- Sits on the tail of a joint's motor shaft, keeps the brake disc on, and carries a magnetic ring and a bearing.
- Datum: the brake's rear face; z points away from the motor.
- Shaft tail: 15 mm across, from z −6 to −2.
- Brake: opening 22 mm across; its disc's hub ends at z −6.2.
- Magnetic ring: 36 × 30 × 4 mm, top at z 8.3, bonded.
- Ball bearing 12 × 18 × 4 mm, from z −1.5 to 2.5; a tube runs in it at another speed.
- That tube carries a disc 29 mm across with its underside at z 6.6, and a 15 mm hub down to z 4.6.
- Speed: up to 3,700 rpm.
- Yearly need: 240.

Three round seats on one axis make this a lathe part. Aluminium adds little inertia and doesn't disturb the ring's field.

A collar 21 mm across reaches into the brake's 22 mm opening. Its bore of 14.97 mm is pressed on the shaft's tail, which needs no screw or key, and its end keeps the brake disc from wandering off. Above the brake it widens to a 36 mm flange, 3.3 mm thick, whose face sets the magnetic ring's height. A low spigot of 29.94 mm centres the ring and leaves a thin gap for glue.

The bearing is pressed into a 17.99 mm seat where collar and flange meet. Over it a pocket of 26 mm makes room for the other disc's hub. The spigot ends at z 6, so 0.6 mm stays free under that disc, which turns at its own speed.

The part in OpenSCAD (millimetres):

```openscad
// Encoder hub. It is pressed on the rotor shaft's tail, where it keeps the brake disc on, and carries the motor's ring and the cable tube's bearing.

$fn = 96;

TIGHT = 0.03;
BEARING_FIT = 0.01;
BOND = 0.06;
BEARING_6701 = [12, 18, 4];  // bore, outer diameter, width
SHAFT_END = 15;
MOTOR_RING = [36, 30, 4];
MOTOR_RING_TOP = 8.3;
OUTPUT_RING = [29, 2];
OUTPUT_RING_TOP = 8.6;
ENCODER_HUB_Z = -6;
TUBE_BEARING_Z = -1.5;

TUBE_BEARING_SEAT = BEARING_6701[1] - BEARING_FIT;
MOTOR_RING_Z = MOTOR_RING_TOP - MOTOR_RING[2];
ENCODER_HUB_TOP = OUTPUT_RING_TOP - OUTPUT_RING[1] - 0.6;

shaft_r = (SHAFT_END - TIGHT) / 2;
ring_r = (MOTOR_RING[1] - BOND) / 2;
seat_r = TUBE_BEARING_SEAT / 2;
seat_top = TUBE_BEARING_Z + BEARING_6701[2];
shaft_chamfer = 0.15;
chamfer = 0.3;

// The half section of the hub, in radius and z.
module section() {
    polygon([
        [shaft_r, ENCODER_HUB_Z + shaft_chamfer],
        [shaft_r + shaft_chamfer, ENCODER_HUB_Z],
        [21 / 2 - chamfer, ENCODER_HUB_Z],
        [21 / 2, ENCODER_HUB_Z + chamfer],
        [21 / 2, 1],
        [MOTOR_RING[0] / 2, 1],
        [MOTOR_RING[0] / 2, MOTOR_RING_Z],
        [ring_r, MOTOR_RING_Z],
        [ring_r, ENCODER_HUB_TOP - chamfer],
        [ring_r - chamfer, ENCODER_HUB_TOP],
        [26 / 2, ENCODER_HUB_TOP],
        [26 / 2, seat_top],
        [seat_r + chamfer, seat_top],
        [seat_r, seat_top - chamfer],
        [seat_r, TUBE_BEARING_Z],
        [16.6 / 2, TUBE_BEARING_Z],
        [16.6 / 2, TUBE_BEARING_Z - 0.5],
        [shaft_r, TUBE_BEARING_Z - 0.5]
    ]);
}

rotate_extrude() section();
```
